These are the hard gripping jaws for the three-jaw chuck of an indexing head, 1,800 a year at three per chuck. They must hold work from 5 to 80 mm on its outside, also grip in bores, and go on either way round.

Each bolts to a master jaw 30 mm wide. That has a lengthwise tongue 7.92 mm wide and 3 mm high, a cross groove 12.68 mm wide and 4 mm deep, and two M10 threads 14 mm deep, 44.45 mm apart about the groove. The scroll brings the groove's middle from 42 to 86.5 mm from the chuck's axis.

With the axis vertical, the master jaw's top is 178 mm above the machine table, and nothing may stand higher than 250 mm. Grip is estimated at 10 kN per jaw, and the cut adds up to 2 kN sideways. Chips and coolant get everywhere.

The nose is 40 mm from the tenon's middle, so the jaws close to 2 × (42 − 40) = 4 mm and open to 93 mm. Both ends are 120 degree points with a 7 mm flat: three jaws can meet at the centre whichever way round they are fitted. Tenon and screws are central for the same reason.

At 45 mm high, the jaws reach 223 mm above the table. Two steps, at 33 and 21 mm, give risers for gripping in bores. The risers are convex, with radii of 45 and 60 mm. They and the nose are grooved for bite.

A 12.66 mm tenon takes the grip, not the screws. Less the tongue's groove, its shear is 10,000 / (12.66 × 22) = 36 MPa. Both screw heads are sunk, each from its own step.

I mill the jaws from 20MnCr5 and case-harden them 0.8 mm deep, which gives hard gripping faces with skin left to grind. Those faces are ground from tenon and groove, so the three jaws match.

The part in OpenSCAD (millimetres):

```openscad
// Top jaw.

$fn = 96;
eps = 0.01;

SCREW_HOLE = 11;  // M10
SCREW_HEAD = 16;
GUIDE_W = 30;
JAW_L = 80;
JAW_SCREWS = 44.45;
JAW_FLAT = 3.5;
JAW_STEPS = [45, 33, 21];
RISERS = [[-9, 45], [9.5, 60]];  // x, radius
JAW_SEATS = [29, 9];
NOSE_GROOVES = [13, 21, 29, 37];
RISER_GROOVES = [4, 8];
wide = 1.2;  // serration
deep = 0.7;
TREAD_GROOVES = [6, 13];  // across the middle step, from its edge
TREAD_GROOVE_W = 1.5;
TONGUE = 7.94;
TENON = 12.68;
KEY_UP = 3;
KEY_DOWN = 4;

// A hole down from the origin, open at the top
module hole(d, depth) {
    translate([0, 0, -depth]) cylinder(d = d, h = depth + eps);
}

module screw_seat(sunk, through) {
    hole(SCREW_HEAD + 1, sunk);
    hole(SCREW_HOLE, through + eps);
}

// A jaw seen from the front: a nose of 120 degrees with a gripping flat, and a tail whose flat is twice tail wide.
module jaw_outline(length, width, tail) {
    function back(flat) = length / 2 - (width / 2 - flat) * tan(30);
    side = [
        [length / 2, tail],
        [back(tail), width / 2],
        [-back(JAW_FLAT), width / 2],
        [-length / 2, JAW_FLAT]
    ];
    polygon(concat(side, [for (i = [3:-1:0]) [side[i][0], -side[i][1]]]));
}

// All that lies behind a riser at x, with an arc of the given radius about the riser's centre
module behind_riser(x, r, radius) {
    difference() {
        translate([x - 5, -GUIDE_W / 2 - 1]) square([60, GUIDE_W + 2]);
        translate([x - r, 0]) circle(radius, $fn = 360);
    }
}

// Steps, with serrated risers that grip in a bore
module steps() {
    for (i = [0, 1]) {
        x = RISERS[i][0];
        r = RISERS[i][1];
        floor_z = JAW_STEPS[i + 1];
        translate([0, 0, floor_z])
            linear_extrude(30) behind_riser(x, r, r);
        for (g = RISER_GROOVES)
            translate([0, 0, floor_z + g - wide / 2])
                linear_extrude(wide) behind_riser(x, r, r - deep);
    }
}

module tread_grooves() {
    x = RISERS[1][0];
    r = RISERS[1][1];
    translate([x - r, 0, JAW_STEPS[1] - deep])
        linear_extrude(deep + eps)
            for (g = TREAD_GROOVES)
                difference() {
                    circle(r - g + TREAD_GROOVE_W / 2, $fn = 360);
                    circle(r - g - TREAD_GROOVE_W / 2, $fn = 360);
                }
}

// The gripping faces are ground from tenon and groove; their last skim in the assembled chuck is left out
difference() {
    union() {
        linear_extrude(JAW_STEPS[0]) jaw_outline(JAW_L, GUIDE_W, JAW_FLAT);
        translate([-(TENON - 0.02) / 2, -GUIDE_W / 2, -KEY_UP])
            cube([TENON - 0.02, GUIDE_W, KEY_UP + 1]);
    }
    steps();
    tread_grooves();
    for (z = NOSE_GROOVES)
        translate([-JAW_L / 2, 0, z]) cube([4 * deep, GUIDE_W, wide], center = true);
    cube([JAW_L + 2 * eps, TONGUE, 2 * KEY_DOWN], center = true);
    for (i = [0, 1])
        translate([(2 * i - 1) * JAW_SCREWS / 2, 0, JAW_STEPS[0]])
            screw_seat(JAW_STEPS[0] - JAW_SEATS[i], JAW_STEPS[0]);
}
```
